Two eyes of a robot's face are lit from one LED board, and light must not stray between them or into the white head. This part does that, and also holds the eye lens in place.

Datum: desk centre, z up, face to −y, mm; points are (x, z). The lens has two flanges, 20.2 across, at (±21.3, 84.5), joined by a 6 wide bridge; their backs lie at y −21.6. The LED board's front face is at y −15. It is 64×20 and 1 thick, with 2×6 tapping screws from behind at (±7, 84.5).

Two towers of the head shell, 7 across, end at y −21.6 at (0, 71) and (0, 98). Screws of 2×8 pass from behind through this part and the towers into the face, and must reach at least 4.5 beyond y −23.4. Yearly need: 100,000.

Black ABS stops the light, and injection moulding gives wells, bosses and plate in one piece.

A flat plate, 1.4 mm thick, lies against lens and towers. At that thickness the 8 mm screws reach y = −28.2 mm, which is 4.8 mm beyond y = −23.4 mm. The plate is a cross: a bar 9 mm high between the eyes, and an upright 7.4 mm wide that ends at the two screws.

Each eye gets a round well with a 17.6 mm bore and a 1.2 mm wall. It fills the 6.6 mm between lens and LED board, so no light escapes sideways. The well's rim also bears on the lens flange all round and keeps it on its seat.

Two bosses, 4.6 mm across, stand between the wells at the same height and carry the board. Their 1.6 mm pilots go right through, so the bosses are cored over their whole length.

CAD program (OpenSCAD, mm):

```openscad
// Light baffle. Two black wells between light board and lens; its plate keeps the lens in.

$fn = 96;
eps = 0.01;

DRAFT = 0.6;
SLOPE = tan(DRAFT);
BOSS_D = 4.6;
PILOT_D = 1.6;
CLEAR_D = 2.2;
EYE_X = 21.3;
EYE_Z = 84.5;
EYES = [[-EYE_X, EYE_Z], [EYE_X, EYE_Z]];
VISOR_SCREWS = [[0, EYE_Z - 13.5], [0, EYE_Z + 13.5]];
EYE_BORE = 17.6;
EYE_TUBE_D = 20.2;
LENS_Y = -23;
LENS_T = 1.4;
BAFFLE_T = 1.4;
BAFFLE_Y = LENS_Y + LENS_T;
LIGHT_Y = -15;
LIGHT_SCREWS = [[-7, EYE_Z], [7, EYE_Z]];

deep = LIGHT_Y - BAFFLE_Y;

// Places children at y, with their x and y as the figure's x and z; their z runs along -y.
module across_y(y) {
    translate([0, y, 0]) rotate([90, 0, 0]) children();
}

// A boss: d across at its tip, widening by the draft along its length.
module boss(d, length) {
    cylinder(h = length, r1 = d / 2, r2 = d / 2 + SLOPE * length);
}

// A cored hole, open at both ends: d across at its mouth, widening by slope.
module cored_hole(d, depth, slope = SLOPE) {
    translate([0, 0, -eps])
        cylinder(h = depth + 2 * eps,
                 r1 = d / 2 - slope * eps,
                 r2 = d / 2 + slope * (depth + eps));
}

// A cored hole for a tapping screw.
module pilot(depth, d = PILOT_D) {
    cored_hole(d, depth, -SLOPE);
}

module plate() {
    offset(r = -2) offset(delta = 2) {
        translate([0, EYE_Z]) square([2 * EYE_X, 9], center = true);
        hull()
            for (p = VISOR_SCREWS) translate(p) circle(d = BOSS_D + 2.8);
    }
}

difference() {
    union() {
        across_y(BAFFLE_Y + BAFFLE_T) linear_extrude(BAFFLE_T) plate();
        across_y(LIGHT_Y) {
            for (p = EYES) translate(p) boss(EYE_TUBE_D - 0.2, deep);
            for (p = LIGHT_SCREWS) translate(p) boss(BOSS_D, deep);
        }
    }
    across_y(LIGHT_Y) {
        for (p = EYES) translate(p) cored_hole(EYE_BORE, deep);
        for (p = LIGHT_SCREWS) translate(p) pilot(deep);
        for (p = VISOR_SCREWS) translate(p) cored_hole(CLEAR_D, deep, 0);
    }
}
```
